We need a gear that turns the fork of a test-head manipulator about its long axis. It sits on the rear face of the fork's plate, which is the datum, and is centred on the turning axis.

A pinion of 27 teeth, module 4, 20°, runs 324 mm from that axis, its teeth from 2 to 24 mm behind the plate. Inside the gear stands the still half of the slewing bearing, 470 mm across, reaching to 5 mm from the plate. The plate is solid out to a radius of at least 268 mm.

The gear also carries a stop bush, 24 mm across and held by an M8 screw, at a radius of 251 mm.

Torque is 300 N m, 450 at peak, at 1 rpm, through 99° each way. Quantity: 20 a year.

From the centre distance, 2 × 324/4 − 27 gives 135 teeth on a 540 mm pitch circle. The blank is laser-cut from 20 mm C45, drilled and reamed, then hobbed while located on its own dowel holes. The teeth therefore run true to the holes that centre the gear on the fork.

The bore is 476 mm, which leaves 3 mm all round the still bearing ring. From there to the tooth roots is 27 mm of steel, just enough for the 24 mm bush to sit flat.

Because the bush must stand at 251 mm, I put all the screws on that radius: twelve M8, one of which also holds the bush. A 9 mm hole leaves 8.5 mm to the bore and 9.5 mm to the roots.

Two 8 mm dowels lie between the screws, opposite each other. At peak torque the pinion pushes on the teeth with 450/0.270/cos 20° = 1.8 kN. Without friction under the screws, a dowel that stands beside the pinion would carry nearly all of it, which is only 35 MPa in shear.

The part in CadQuery (millimetres):

```python
"""Gear ring. The face at z = 20 lies on the fork's plate; z = 0 is the free face, to the rear."""

import math
import cadquery as cq

CLEARANCE = {3: 3.4, 4: 4.5, 5: 5.5, 6: 6.6, 8: 9, 10: 11, 12: 13.5, 20: 22}
LOCATOR = (8, 20)
SLIP = 0.02
TWIST_MODULE = 4
RING_TEETH = 135
RING_BORE = 476
RING_T = 20
RING_BOLTS = (502, 12)


def gear_outline(module, teeth):
    """Involute teeth of 20 degrees, one on +x."""
    pitch, angle = module * teeth / 2, math.radians(20)
    base, root, tip = pitch * math.cos(angle), pitch - 1.25 * module, pitch + module

    def involute(a):
        return math.tan(a) - a

    def half(r):
        return (math.pi * module / 2 - backlash(module)) / (2 * pitch) + involute(angle) - involute(math.acos(base / r))

    def point(r, side, tooth=0):
        a = math.tau * tooth / teeth + side * half(r)
        return (r * math.cos(a), r * math.sin(a))

    fillet_share = min(1, 30 / teeth) ** 2  # the hob leaves less of a fillet in a large wheel
    foot = root + 0.35 * module * fillet_share
    spread = 1 + 0.25 * module * fillet_share / root / half(root)

    outline = cq.Workplane("XY").moveTo(*point(foot, -1))
    for k in range(teeth):
        outline = (
            outline.threePointArc(point(pitch, -1, k), point(tip, -1, k))
            .lineTo(*point(tip, 1, k))
            .threePointArc(point(pitch, 1, k), point(foot, 1, k))
            .lineTo(*point(root, spread, k))
            .lineTo(*point(root, -spread, k + 1))
            .lineTo(*point(foot, -1, k + 1))
        )
    return outline.close()


def backlash(module):
    return 0.06 * module


ring = (
    gear_outline(TWIST_MODULE, RING_TEETH)
    .extrude(RING_T)
    .faces(">Z")
    .workplane(origin=(0, 0, 0))
    .hole(RING_BORE)
)
ring = (
    ring.faces(">Z")
    .workplane(origin=(0, 0, 0))
    .polarArray(RING_BOLTS[0] / 2, 0, 360, RING_BOLTS[1])
    .hole(CLEARANCE[8])
)
ring = (
    ring.faces(">Z")
    .workplane(origin=(0, 0, 0))
    .polarArray(RING_BOLTS[0] / 2, 45, 360, 2)
    .hole(LOCATOR[0] + SLIP)
)

result = ring
```
